The gears of a small servo turn on fixed 2 mm hardened pins, whose ends are held in a glass-filled nylon case. This part goes between pin and nylon at three places, so 90,000 are needed a year.
- Holes in the case: blind, 3.47 mm across, 1.65 or 1.8 mm deep including a 0.3 mm lead-in at the mouth, each in a boss 6 mm across.
- Pin: 2 mm with a minus tolerance, pushed in by hand, to within 0.5 mm of the hole's floor or right onto it.
- A steel gear may rub on the exposed face, which must stand 2.0 mm from the floor and clear of the boss.
- Side load from the pin: up to 130 N at stall, in either direction.
- Must stay put when the case is opened and the pin drawn out.

Without a bush, 130 N on a 2 mm pin in a hole 1.65 mm deep, of which the lead-in leaves 1.35 mm, would press the nylon with 130 / (2 x 1.35) = 48 MPa. A bush 3.5 mm across loses another 0.3 mm to its own chamfer, yet that falls to 130 / (3.5 x 1.05) = 35 MPa, and the exposed face becomes metal that a gear can run against.

Brass suits both duties and turns cleanly from rod, with outside and bore finished in one holding so that they stay concentric. The outside is 3.5 mm, a 0.03 mm press in the hole. The length is 2 mm, so a bush pressed to the floor sets the gear's running face by itself, 0.2 to 0.35 mm proud of the boss.

The bore is reamed to 2.0 mm, a push fit on the pin's minus tolerance. A 0.3 mm chamfer leads the inner end into the nylon, and a 0.15 mm one at the other end guides the pin.

A plain outside couldn't be trusted to stay put when the pin is drawn out: a moulded hole can vary by the whole 0.03 mm of the press, while nylon also creeps. So the bush has a diamond knurl of 0.5 mm pitch, 3.7 mm over the crests, which bite (3.7 - 3.47) / 2 = 0.115 mm into the nylon. It runs from 0.5 to 1.3 mm above the inner end, just short of the lead-in, which starts at 1.35 mm in the shallower holes. It is rolled before the bore is drilled, so that it can't squeeze the bore.

The model, in build123d:

```python
"""Pin bush. Its lower end goes in first."""

from build123d import *

LEAD_IN = 0.3
BORE_BREAK = 0.1
PIN_D = 2
PIN_SOCKET = PIN_D  # a push fit on the pin's minus tolerance
BUSH_D = 3.5
BUSH_LENGTH = 2
BUSH_LEAD = 0.15
KNURL_D, KNURL_FOOT, KNURL_TOP = 3.7, 0.5, 1.3  # over the crests, which bite into the nylon below the hole's lead-in
KNURL_GROOVES, KNURL_ANGLE, KNURL_BAR = 20, 30, 0.28  # grooves each way, at a pitch of 0.5, and the square bar that cuts them


def turned(outline):
    """A solid of revolution about z through (diameter, z) points."""
    with BuildPart() as solid:
        with BuildSketch(Plane.XZ):
            Polygon(*[(d / 2, z) for d, z in outline], align=None)
        revolve(axis=Axis.Z)
    return solid.part


with BuildPart() as bush:
    # diamond knurl: a band grooved both ways by the bar's edge, 3 degrees off the solid's seam; the body then fills the grooves up to its own diameter
    add(turned([(BUSH_D - 0.5, KNURL_FOOT), (KNURL_D, KNURL_FOOT), (KNURL_D, KNURL_TOP), (BUSH_D - 0.5, KNURL_TOP)]))
    for tilt in (-KNURL_ANGLE, KNURL_ANGLE):
        with PolarLocations(KNURL_D / 2 + 0.05, KNURL_GROOVES, 3), Locations(Location((0, 0, (KNURL_FOOT + KNURL_TOP) / 2), (tilt, 0, 0))):
            Box(KNURL_BAR, KNURL_BAR, BUSH_LENGTH, rotation=(0, 0, 45), mode=Mode.SUBTRACT)
    add(turned([(PIN_SOCKET, 0), (BUSH_D - 2 * LEAD_IN, 0), (BUSH_D, LEAD_IN), (BUSH_D, BUSH_LENGTH - BORE_BREAK), (BUSH_D - 2 * BORE_BREAK, BUSH_LENGTH),
                (PIN_SOCKET + 2 * BUSH_LEAD, BUSH_LENGTH), (PIN_SOCKET, BUSH_LENGTH - BUSH_LEAD)]))

result = bush.part
```
